This piece joins a robot's base to the reducer on which the whole arm turns. Heights are from the base's top face.

Below: a 310 mm bore, 6 deep, and 24 M10 threads on a 360 mm circle, first at 7.5°. The base is 406 across there.

Above: the reducer's fixed output, 200 mm across, sits at 40 mm. It has twelve M12 threads on a 160 mm circle, first at 15°. The turning case round it is 250 across down to 51 mm, and 330 across from 64 mm up.

A cable tube, 70 mm outside, must be held upright on the axis. A cable hanger comes from below with two M6 threads at (21, 51) and (−13, 51), and an earth lead needs an M6 thread. The turning column above has a zero mark at 117 mm, which faces −Y when the arm stands at zero; this piece needs its mate below it.

Crash load is 15 kN m overturning, with 3.1 kN m of twist. Spray runs down into the gap under the turning case and mustn't stand there. 400 a year.

The load has to pass from a 160 mm circle out to a 360 mm one, in a piece only 65 mm high. A ribbed ring in ductile iron, sand-cast and milled, gives that shape with little cutting.

Overturning pulls the inner screws with 4 × 15/(12 × 0.16) = 31 kN at most, so the floor under the reducer is 20 mm thick. The outer ones see 6.9 kN. Twenty-four ribs, 19 mm wide, stand between them and stiffen the flange, yet leave each head its spot face.

A 200 mm recess, 6 deep, centres the reducer, with an O-ring groove outside the M12 circle. The cable tube is pressed into a 70 mm bore in the same floor.

The rim ends at 60 mm, 4 below the turning ring. Inside it lies a well whose floor is at 46 mm. Six 8 mm drains between the ribs cut just below that floor, so water leaves 5 mm under the reducer's case.

The model, in CadQuery:

```python
"""Pedestal. Z = 0 is the floor under the base, whose top face lies at Z = 185."""

import math
import cadquery as cq

LEAD_IN = 0.5
CLEARANCE = {6: 6.6, 10: 11, 12: 13.5}
COUNTERBORE = {6: 11, 10: 18}
MARK_D, MARK_DEPTH = 3, 3  # zero marks, a pair across each joint: they tell the motor's turn, and its encoder gives the rest
GLAND = {1.5: 2.5, 2: 3}  # O-ring cord: how far its groove lies under the pilot, on diameter; 17% and 25% squeeze
SMALL_CORD, LARGE_CORD = GLAND

# Bolt circles: thread, pitch circle, places and first angle
REDUCER_OUT_D, REDUCER_OUT_BOLTS = 200, (12, 160, 12, 15)
BASE_H = 185
BASE_PILOT = 310
BASE_PILOT_H = 6
BASE_PILOT_PLAY = 0.2
PEDESTAL_R, PEDESTAL_FLANGE_Z, PEDESTAL_BODY_R, PEDESTAL_TOP = 197, 203, 165, 245
PEDESTAL_BOLTS, PEDESTAL_SEAT = (10, 360, 24, 7.5), 201
PEDESTAL_RIB = (40, 19, 30)  # radial, wide, high
PEDESTAL_INNER_R, PEDESTAL_FLOOR, PEDESTAL_WELL = 145, 203, 231
CARRIER_1_Z = 225
CARRIER_1_SEAT, PEDESTAL_SPOT_D = PEDESTAL_FLOOR + 2, 186
DRAIN_D, DRAIN_Z, DRAIN_L, DRAIN_COUNT = 8, 234, 27, 6  # between the ribs; they empty the well below reducer 1's running gap
CARRIER_SEAL = 187
HANGER_AT = (51, -11)
HANGER_SCREWS = (-10, 24)
HANGER_SEAT = 218
HANGER_TURN = 90  # about axis 1
PEDESTAL_EARTH = (-55, 0)
GUARD_D = 70
PEDESTAL_MARK = (PEDESTAL_BODY_R - 0.5, -90, 237)  # radius, angle, height


def top(z):
    return cq.Workplane("XY", origin=(0, 0, z))


def outline(points):
    """A closed outline through corners (radius, height) or (radius, height, fillet); the first is sharp."""
    path = cq.Workplane("XZ").moveTo(*points[0])
    for k, corner in enumerate(points[1:], 1):
        if len(corner) == 2:
            path = path.lineTo(*corner)
            continue
        at, before, after = (cq.Vector(*p[:2]) for p in (corner, points[k - 1], points[(k + 1) % len(points)]))
        a, b = (before - at).normalized(), (after - at).normalized()
        half = a.getAngle(b) / 2
        start = at + a * (corner[2] / math.tan(half))
        middle = at + (a + b).normalized() * (corner[2] / math.sin(half) - corner[2])
        end = at + b * (corner[2] / math.tan(half))
        path = path.lineTo(start.x, start.y).threePointArc((middle.x, middle.y), (end.x, end.y))
    return path.close()


def drilled(r, angle, z, d, depth):
    """A radial hole that ends in the drill's point."""
    return (
        cq.Workplane("XZ", origin=(r, 0, z))
        .polyline([(-depth, 0), (0.3 * d - depth, d / 2), (1, d / 2), (1, 0)])
        .close()
        .revolve(360, (0, 0), (1, 0))
        .rotate((0, 0, 0), (0, 0, 1), angle)
    )


def face_gland(d, cord):
    """The groove of an O-ring in a face: inside, outside, deep."""
    middle = d - GLAND[cord] + cord
    return middle - 1.36 * cord, middle + 1.36 * cord, GLAND[cord] / 2


HANGER_PLACE = cq.Location((0, 0, 0), (0, 0, 1), HANGER_TURN) * cq.Location((*HANGER_AT, 0))
HANGER_BOLTS = [(HANGER_PLACE * cq.Location((0, y, 0))).toTuple()[0][:2] for y in HANGER_SCREWS]

# The turned body, with its pilot, the carrier's seat and the guard's bore
r, inner = PEDESTAL_BODY_R, PEDESTAL_INNER_R
pilot = (BASE_PILOT - BASE_PILOT_PLAY) / 2
low = BASE_H - BASE_PILOT_H + 1
seat, guard = REDUCER_OUT_D / 2, GUARD_D / 2
pedestal = outline([
    (guard, CARRIER_1_SEAT + LEAD_IN),
    (guard + LEAD_IN, CARRIER_1_SEAT),
    (PEDESTAL_SPOT_D / 2, CARRIER_1_SEAT),
    (PEDESTAL_SPOT_D / 2, PEDESTAL_FLOOR),
    (inner - 1, PEDESTAL_FLOOR, 6),
    (inner, BASE_H),
    (inner + 0.2, low),
    (pilot - LEAD_IN, low),
    (pilot, low + LEAD_IN),
    (pilot, BASE_H),
    (PEDESTAL_R, BASE_H),
    (PEDESTAL_R - 1, PEDESTAL_FLANGE_Z, 3),
    (r + 1, PEDESTAL_FLANGE_Z, 3),
    (r - 1, PEDESTAL_TOP, 4),
    (inner, PEDESTAL_TOP, 3),
    (inner - 2, PEDESTAL_WELL, 4),
    (seat + 1, PEDESTAL_WELL),
    (seat, PEDESTAL_WELL - 1),
    (seat, CARRIER_1_Z),
    (guard, CARRIER_1_Z),
]).revolve(360, (0, 0), (0, 1))

# Ribs
bolt_m, bolt_pcd, bolt_count, bolt_start = PEDESTAL_BOLTS
long, wide, high = PEDESTAL_RIB
rib = (
    top(PEDESTAL_FLANGE_Z - 2)
    .placeSketch(cq.Sketch().rect(long, wide).vertices().fillet(6))
    .extrude(high + 2, taper=4)
    .faces(">Z")
    .edges()
    .fillet(3)
    .translate((PEDESTAL_R - 3.5 - long / 2, 0, 0))
)
for k in range(bolt_count):
    pedestal = pedestal.union(rib.rotate((0, 0, 0), (0, 0, 1), 360 * k / bolt_count))

# Carrier seal
groove_in, groove_out, deep = face_gland(CARRIER_SEAL, LARGE_CORD)
pedestal = pedestal.cut(top(CARRIER_1_Z - deep).circle(groove_out / 2).circle(groove_in / 2).extrude(deep))

# Drains
for k in range(DRAIN_COUNT):
    angle = bolt_start + 360 * k / DRAIN_COUNT
    pedestal = pedestal.cut(drilled(PEDESTAL_BODY_R, angle, DRAIN_Z, DRAIN_D, DRAIN_L + 0.3 * DRAIN_D))

# Screw holes: base, reducer, hanger and earth
out_m, out_pcd, out_count, out_start = REDUCER_OUT_BOLTS
pedestal = (
    pedestal
    .copyWorkplane(top(PEDESTAL_SEAT + 8))
    .polarArray(bolt_pcd / 2, bolt_start, 360, bolt_count)
    .cboreHole(CLEARANCE[bolt_m], COUNTERBORE[bolt_m], 8)
    .copyWorkplane(top(CARRIER_1_Z))
    .polarArray(out_pcd / 2, out_start, 360, out_count)
    .hole(CLEARANCE[out_m])
    .copyWorkplane(top(CARRIER_1_Z))
    .pushPoints(HANGER_BOLTS)
    .cboreHole(CLEARANCE[6], COUNTERBORE[6], CARRIER_1_Z - HANGER_SEAT)
    .cut(top(CARRIER_1_SEAT).pushPoints([PEDESTAL_EARTH]).circle(6 / 2).extrude(2 * 6 + 2))
)

# Zero mark
pedestal = pedestal.cut(drilled(*PEDESTAL_MARK, MARK_D, MARK_DEPTH))

result = pedestal
```
